Each wheel of a self-balancing robot is driven straight from a stepper motor. Design the piece that joins shaft and wheel.

Distances are from the motor's mounting face, outward:
- Shaft: 5 mm, ending at 18 mm. From 4 mm on it has a flat, 2 mm from its centre. The motor's pilot stands 2 mm proud.
- Wheel: a 12 mm hexagon socket, 5 mm deep, with its floor at 35.5 mm. An M4 screw comes through the floor and reaches 4.7 mm beyond it.
- Torque: 0.32 N m, reversing constantly, without play.
- Wheel load: 51 N on landing, at 36 mm.
- The wheel comes off often; the joint to the shaft stays, but must be removable with a hand key.
- 6,000 a year, two per robot.

Hexagon bar already has the wheel's 12 mm flats, so I turn the coupler from brass C360, which cuts and taps cleanly. It is 30 mm long and runs from 5.5 mm off the motor's face to the socket's floor.

- **Wheel end:** the last 8 mm stay hexagonal, chamfered at both ends, and fill the 5 mm socket. An M4 thread 8 mm deep takes the wheel's screw.
- **Shaft end:** the rest is turned to 11.5 mm. The 5.02 mm bore is a close fit, because play would show at every reversal. It is 14 mm deep for 12.5 mm of shaft, so the coupler never bottoms on the shaft.
- **Drive:** two M3 set screws face each other 6 mm from the end. One bears on the flat and blocks rotation; the other presses from behind. The brass is over 3 mm thick there, so 3 mm screws sit below the surface. They go in with a thread locker that a hand key still undoes, or the reversals would work them loose.

The model, in FreeCAD:

```python
"""Coupler. Brass hub; z = 0 faces the motor."""

from math import cos, radians, sin, sqrt

import FreeCAD as App
import Part
from FreeCAD import Vector

SHAFT_D = 5
HEX_AF = 12
COUPLER_L, COUPLER_D, COUPLER_HEX, COUPLER_BORE_L, COUPLER_TAP_L, SET_SCREW_D, SET_SCREW_Z = 30, 11.5, 8, 14, 8, 3, 6


def polar(radius, angle):
    return radius * cos(radians(angle)), radius * sin(radians(angle))


def hexagon(flats, turn=0):
    return [polar(flats / sqrt(3), turn + 60 * k) for k in range(6)]


def prism(corners, start, end):
    """The outline from start to end along z."""
    points = [Vector(x, y, start) for x, y in corners]
    return Part.Face(Part.makePolygon(points + points[:1])).extrude(Vector(0, 0, end - start))


def turned(profile):
    """A profile of (radius, z) revolved about z."""
    points = [Vector(radius, 0, z) for radius, z in profile]
    face = Part.Face(Part.makePolygon(points + points[:1]))
    return Part.makeSolid(face.revolve(Vector(0, 0, 0), Vector(0, 0, 1), 360).Shells[0])


r, corner, shoulder = COUPLER_D / 2, HEX_AF / sqrt(3), COUPLER_L - COUPLER_HEX
part = prism(hexagon(HEX_AF), 0, COUPLER_L)
part = part.common(turned([
    (0, 0), (r - 0.5, 0), (r, 0.5), (r, shoulder), (corner + 0.1, shoulder + corner + 0.1 - r),
    (corner + 0.1, COUPLER_L - corner - 0.1 + r), (r, COUPLER_L), (0, COUPLER_L)]))
part = part.cut(turned([
    (0, 0), (SHAFT_D / 2 + 0.4, 0), (SHAFT_D / 2 + 0.01, 0.4), (SHAFT_D / 2 + 0.01, COUPLER_BORE_L), (1.65, COUPLER_BORE_L + 0.5),
    (1.65, COUPLER_L - COUPLER_TAP_L), (2, COUPLER_L - COUPLER_TAP_L), (2, COUPLER_L), (0, COUPLER_L)]))
part = part.cut(Part.makeCylinder(SET_SCREW_D / 2, 2 * r + 2, Vector(-r - 1, 0, SET_SCREW_Z), Vector(1, 0, 0)))  # two M3 set screws

result = part.removeSplitter()
Part.show(result)
```
